Two small nylon rollers under a floor robot need an axle each, and both should use the same one: 40,000 a year. Each roller is 12 mm wide with a 3.2 mm bore. In the first place, a plastic fork holds the axle in two 3.0 mm holes; its legs run from 6.5 to 9.5 mm either side of the roller's middle, and nothing else may keep the axle from walking out. In the second place, it lies loose in a groove 3.1 mm wide and 20.4 mm long, which a cover closes. A roller can carry 32 N. The floor is often wet with disinfectant.

The loose groove sets the limits: no more than 3.1 mm thick and 20.4 mm long. I make the pin 3 mm by 20 mm, plain where the roller turns.

For the fork it needs a grip of its own, so the last 3.2 mm are knurled to 3.08 mm. That bites in the 3.0 mm hole of one leg and still drops into the groove. The knurl starts 6.8 mm from the middle, so it begins inside the leg and never touches the roller. The plain end goes in first and passes both legs with little force, helped by a 0.3 mm chamfer.

With 32 N spread over the roller and the legs' middles 16 mm apart, the pin bends with 80 N mm, which is 30 MPa. Stainless 430 carries that easily and resists rust in the wet. Cut and headed from wire, with the knurl rolled on, it needs no turning.

CAD program (FreeCAD, mm):

```python
"""Caster pin."""

import FreeCAD as App
import Part
from FreeCAD import Vector

KNURL = 0.08
CASTER_PIN, PIN_KNURL_L = (3, 20), 3.2


def turned(*points):
    """Revolves a section of (radius, z) about the z axis."""
    section = [Vector(r, 0, z) for r, z in points]
    face = Part.Face(Part.makePolygon(section + section[:1]))
    return face.revolve(Vector(0, 0, 0), Vector(0, 0, 1), 360)


def pin_section():
    """(radius, z), with z from the plain end, so the roller's middle is at z = 10: plain for the roller, and knurled at the end that goes in last."""
    r, knurl, length = CASTER_PIN[0] / 2, (CASTER_PIN[0] + KNURL) / 2, CASTER_PIN[1]
    return [(0, 0), (r - 0.3, 0), (r, 0.3), (r, length - PIN_KNURL_L - 0.2), (knurl, length - PIN_KNURL_L), (knurl, length - 0.3), (knurl - 0.3, length), (0, length)]


pin = turned(*pin_section())

result = pin
Part.show(result)
```
